The lid closes a pendulum cart's body and carries the pendulum's shaft across it; 10 are needed a year, for classrooms. From the middle of its underside, the body's 156 x 116 mm rim offers M3 inserts at (±69.5, ±48), centring cones 4 mm across at (±74, ±54) and a peg 8 mm across and 7 high at (0, -49), while the 6 mm shaft lies along y at z 69 in two 6 x 19 x 6 bearings with inner faces at y ±44, fitted together from the +y side and kept in there by a sensor plate on two M3 screws at x ±14.5, z 69. The sensor's lead, with a plug about 12 x 4.5 x 6.5 mm, must pass from that plate into the body; a pupil may lean on top with 150 N, and the -y bearing can see 141 N.

The two bearings must be in line, so lid and uprights are one PLA print, and both seats are reamed in one pass from the +y side to 19.03 mm, a sliding fit. The -y seat ends in a shoulder relieved to 15 mm, which touches only the outer ring, with an undercut where the reamer runs out. Beside the undercut 4.8 mm of seat carries the bearing, so its load is 141/(19 × 4.8) = 1.5 MPa on the print, which is little.

The uprights are 18 mm thick. That holds a 6 mm bearing with 8 mm of material behind the shoulder, and in the other upright a duct of 8 x 14 mm with 2 mm walls, wide enough for the plug to turn in. Their tops are round about the shaft, radius 24.5 mm, and each has a window at its foot.

The plate is 19 mm thick but hollowed from below by thirteen pockets 10 mm wide, which the printer bridges under a 3 mm skin. It stays solid under the uprights and screws.

The model, in FreeCAD:

```python
"""Lid."""

import FreeCAD as App
import Part
from FreeCAD import Vector

BODY_L = 156
BODY_W = 116
BODY_R = 4
LID_H = 19
PIVOT_H = 50  # above the lid
CORNERS = [(-1, -1), (1, -1), (-1, 1), (1, 1)]  # rear near, front near, rear far, front far
M3_CLEAR = 3.4
M3_SEAT = 4
LONG_INSERT = 6
SEAT_EXTRA = 1.6  # room under an insert
HEAD_BORE = 6  # for an ISO 4762 M3 head
EDGE = 0.4  # bed chamfers and lead-ins
PLAY = 0.3  # a side, where a print holds another piece loosely
WALL = 3
LID_SCREW_X, LID_SCREW_Y = 69.5, 48
CORNER_POST = (15, 17)
SPIGOT_D = 4
KEY_AT, KEY_D, KEY_H = (0, -49), 8, 7  # a peg that holds a turned lid too high for its screws
UPRIGHT_W, UPRIGHT_T, UPRIGHT_EDGE = 49, 18, 1.2
WINDOW_W, WINDOW_H, WINDOW_R = 15, 24, 1.5
LID_POCKETS, LID_POCKET_W, LID_RIB = 13, 10, 1.6  # so narrow that the printer bridges them without support
LID_SCREW_SEAT = 6  # height of the counterbores' floor
BEARING_D = 19
BEARING_W = 6
BEARING_SEAT = BEARING_D + 0.03  # sliding fit: the bearings are tight on the shaft only
BEARING_Y = 44  # inner faces of the bearings
BEARING_RELIEF = 15  # shoulders touch the outer rings only
SEAT_RUNOUT = 1.2  # undercut at the shoulder, in which the reamer ends
SHAFT_PASS = 8
DUCT, DUCT_X, DUCT_Y = (8, 14), 13.5, 49  # way down the far upright for the sensor lead; its plug can turn in it
DUCT_DROP = 10  # its mouth has the same section, and begins this far below the pivot
MOUNT_SCREW_X = 14.5


def four(x, y):
    return [(sx * x, sy * y) for sx, sy in CORNERS]


def row(count, pitch):
    return [pitch * (k - (count - 1) / 2) for k in range(count)]


LID_SCREWS = four(LID_SCREW_X, LID_SCREW_Y)
SPIGOTS = four(BODY_L / 2 - BODY_R, BODY_W / 2 - BODY_R)
UPRIGHTS = [(0, y) for y in row(2, BODY_W - UPRIGHT_T)]
MOUNT_SCREWS = [(-MOUNT_SCREW_X, 0), (MOUNT_SCREW_X, 0)]


def arch(width, drop):
    """A half round about the origin on a straight foot."""
    r = width / 2
    foot = Part.makePolygon([Vector(r, 0, 0), Vector(r, 0, -drop), Vector(-r, 0, -drop), Vector(-r, 0, 0)])
    top = Part.Arc(Vector(-r, 0, 0), Vector(0, 0, r), Vector(r, 0, 0)).toShape()
    return Part.Face(Part.Wire(foot.Edges + [top]))


def rounded_box(length, width, height, radius, x=0):
    """A box on the XY plane, centred on (x, 0), with round upright edges."""
    box = Part.makeBox(length, width, height, Vector(x - length / 2, -width / 2, 0))
    return box.makeFillet(radius, [e for e in box.Edges if abs(e.CenterOfMass.z - height / 2) < 0.01])


pivot = LID_H + PIVOT_H
outline = arch(UPRIGHT_W, PIVOT_H)
outline.translate(Vector(0, -UPRIGHT_T / 2, pivot))
upright = outline.extrude(Vector(0, UPRIGHT_T, 0))
window = Part.makeBox(WINDOW_W, UPRIGHT_T, WINDOW_H, Vector(-WINDOW_W / 2, -UPRIGHT_T / 2, LID_H))
window = window.makeFillet(WINDOW_R, [e for e in window.Edges
                                      if e.CenterOfMass.z > LID_H + WINDOW_H - 0.01 and abs(e.CenterOfMass.x) > 1])
upright = upright.cut(window)
rim = [e for e in upright.Edges
       if abs(e.CenterOfMass.y) > 1 and e.CenterOfMass.z > LID_H + 1
       and (e.CenterOfMass.z > pivot or abs(e.CenterOfMass.x) > WINDOW_W)]
upright = upright.makeFillet(UPRIGHT_EDGE, rim)

lid = rounded_box(BODY_L, BODY_W, LID_H, BODY_R)
lid = lid.makeChamfer(EDGE, [e for e in lid.Edges if e.CenterOfMass.z < 0.01])
lid = lid.multiFuse([upright.translated(Vector(x, y, 0)) for x, y in UPRIGHTS]).removeSplitter()

# Ribbed underside, solid under the uprights and the screws
pockets = []
for x in row(LID_POCKETS, LID_POCKET_W + LID_RIB):
    short = abs(x) < (UPRIGHT_W + LID_POCKET_W) / 2 or abs(x) > BODY_L / 2 - CORNER_POST[0]
    pockets.append(rounded_box(LID_POCKET_W, BODY_W - 2 * (UPRIGHT_T if short else WALL), LID_H - WALL, 2, x))
lid = lid.cut(pockets)

# Socket for the body's key, with a 45 degree roof
lid = lid.cut(Part.makeCylinder(KEY_D / 2 + EDGE, KEY_H, Vector(*KEY_AT, 0)))
lid = lid.cut(Part.makeCone(KEY_D / 2 + EDGE, EDGE, KEY_D / 2, Vector(*KEY_AT, KEY_H)))

# Corner screws, and the cones that sit on the body's spigots
for x, y in LID_SCREWS:
    lid = lid.cut(Part.makeCylinder(M3_CLEAR / 2, LID_H, Vector(x, y, 0)))
    lid = lid.cut(Part.makeCylinder(HEAD_BORE / 2, LID_H - LID_SCREW_SEAT, Vector(x, y, LID_SCREW_SEAT)))
for x, y in SPIGOTS:
    lid = lid.cut(Part.makeCone(SPIGOT_D / 2 + PLAY, PLAY, SPIGOT_D / 2, Vector(x, y, 0)))

# Bearing seats for 626, in line: the shaft slides in with both bearings through the far upright, to a shoulder in the near one
seat, far, inner, shoulder = BEARING_SEAT / 2, BODY_W / 2, BODY_W / 2 - UPRIGHT_T, -BEARING_Y - BEARING_W
profile = [(0, -far), (SHAFT_PASS / 2, -far), (SHAFT_PASS / 2, shoulder - 1), (BEARING_RELIEF / 2, shoulder - 1), (BEARING_RELIEF / 2, shoulder),
           (seat + PLAY, shoulder), (seat + PLAY, shoulder + SEAT_RUNOUT - PLAY), (seat, shoulder + SEAT_RUNOUT),
           (seat, -inner - EDGE), (seat + EDGE, -inner), (seat, -inner + EDGE), (seat, far - EDGE), (seat + EDGE, far), (0, far), (0, -far)]
bore = Part.Face(Part.makePolygon([Vector(x, y, pivot) for x, y in profile]))
lid = lid.cut(bore.revolve(Vector(0, 0, pivot), Vector(0, 1, 0), 360))

# Inserts for the sensor mount, and the duct for its lead
for x, z in MOUNT_SCREWS:
    lid = lid.cut(Part.makeCylinder(M3_SEAT / 2, LONG_INSERT + SEAT_EXTRA, Vector(x, far, pivot + z), Vector(0, -1, 0)))
duct_left, duct_top = DUCT_X - DUCT[0] / 2, pivot - DUCT_DROP
lid = lid.cut(Part.makeBox(DUCT[0], far - DUCT_Y, DUCT[1], Vector(duct_left, DUCT_Y, duct_top - DUCT[1])))
lid = lid.cut(Part.makeBox(DUCT[0], DUCT[1], duct_top, Vector(duct_left, DUCT_Y - DUCT[1] / 2, 0)))

result = lid.removeSplitter()
Part.show(result)
```
